Two upright rods guide the mower's cutter unit as it moves 40 mm up and down. Design the rod; we need 3,000 a year.

A 3 mm steel plate below and a 3 mm aluminium plate above lie 92 mm apart, face to face. Each has a reamed 7 mm hole per rod, and these holes alone set the rods' 104 mm spacing. The plates must be held firmly to the rods, and the upper one comes off for service. The bottom plate is screwed to the mower's body; the upper one is carried by the rods alone.

Each rod passes through two plain bushes of 10 mm bore, 26 mm between centres. At the lowest position the lower bush is centred 6.5 mm above the bottom plate.

The worst case is the mower driving its blade guard into a stump with the cutter down. The lower bush then pushes the rod with 410 N, and the upper one pushes back with 340 N. The air is damp, and the bushes are not greased.

The rod needs a smooth, rust-free surface for dry bushes, so I use bright stainless bar at its full 10 mm and machine only the ends.

The upper plate is carried by the rods alone, so each rod stands on the bottom plate as a cantilever. The stump load bends it most at the lower bush, by 340 N x 26 mm = 8.8 N m. The tapped hole reaches past that point, and on a 10 mm section with a 5 mm hole that is 96 MPa. Even soft stainless bar yields only at about 190 MPa, so the rod holds.

The joint at the bottom plate takes 340 N x 32.5 mm - 410 N x 6.5 mm = 8.4 N m. With its screw tightened to 4 kN, one edge of the shoulder starts to lift at 7.3 N m, but the rod tips over the other edge, 4.7 mm from its axis, only at 19 N m. In the worst case the joint therefore gives slightly, but it holds.

Each end has a turned spigot of 6.98 mm that fits the reamed hole and sets the spacing. The shoulders, 92 mm apart, set the distance between the plates. The spigots are 2.5 mm long, 0.5 mm less than the plate's thickness, so a screw's head clamps the plate and not the spigot.

An M5 thread runs 13 mm deep into each end, drilled to 16 mm. The two ends are alike, so the rod can't be fitted upside down.

The model, in CadQuery:

```python
"""Guide rod."""

import math
import cadquery as cq

ROD_D = 10
ROD_L = 92
ROD_SPIGOT_D, ROD_SPIGOT_L = 7, 2.5  # in reamed holes of the bottom and upper plates, which set the rods' spacing


def tan(degrees):
    return math.tan(math.radians(degrees))


def turned(profile):
    """A profile (radius, z) revolved about the z axis."""
    return cq.Workplane("XZ").polyline(profile).close().revolve(360, (0, 0), (0, 1))


TAP_DRILL = {3: 2.5, 4: 3.3, 5: 4.2}


def tapped(d, thread, drilled):
    """A blind tapped hole: the thread, the drill's run beyond it, and its point."""
    r = TAP_DRILL[d] / 2
    return turned([(0, 0), (d / 2, 0), (d / 2, thread), (r, thread), (r, drilled), (0, drilled + r / tan(59))])


ROD_THREAD, ROD_DRILLED, ROD_SPIGOT_R = 13, 16, ROD_SPIGOT_D / 2 - 0.01
ROD_END = [(ROD_SPIGOT_R - 0.3, -ROD_SPIGOT_L), (ROD_SPIGOT_R, 0.3 - ROD_SPIGOT_L), (ROD_SPIGOT_R, 0), (ROD_D / 2 - 0.3, 0), (ROD_D / 2, 0.3)]  # radius, z from the shoulder

rod = turned([(0, -ROD_SPIGOT_L), *ROD_END, *((r, ROD_L - z) for r, z in reversed(ROD_END)), (0, ROD_L + ROD_SPIGOT_L)])
hole = tapped(5, ROD_THREAD, ROD_DRILLED).translate((0, 0, -ROD_SPIGOT_L))
rod = rod.cut(hole).cut(hole.mirror("XY", (0, 0, ROD_L / 2)))

result = rod
```
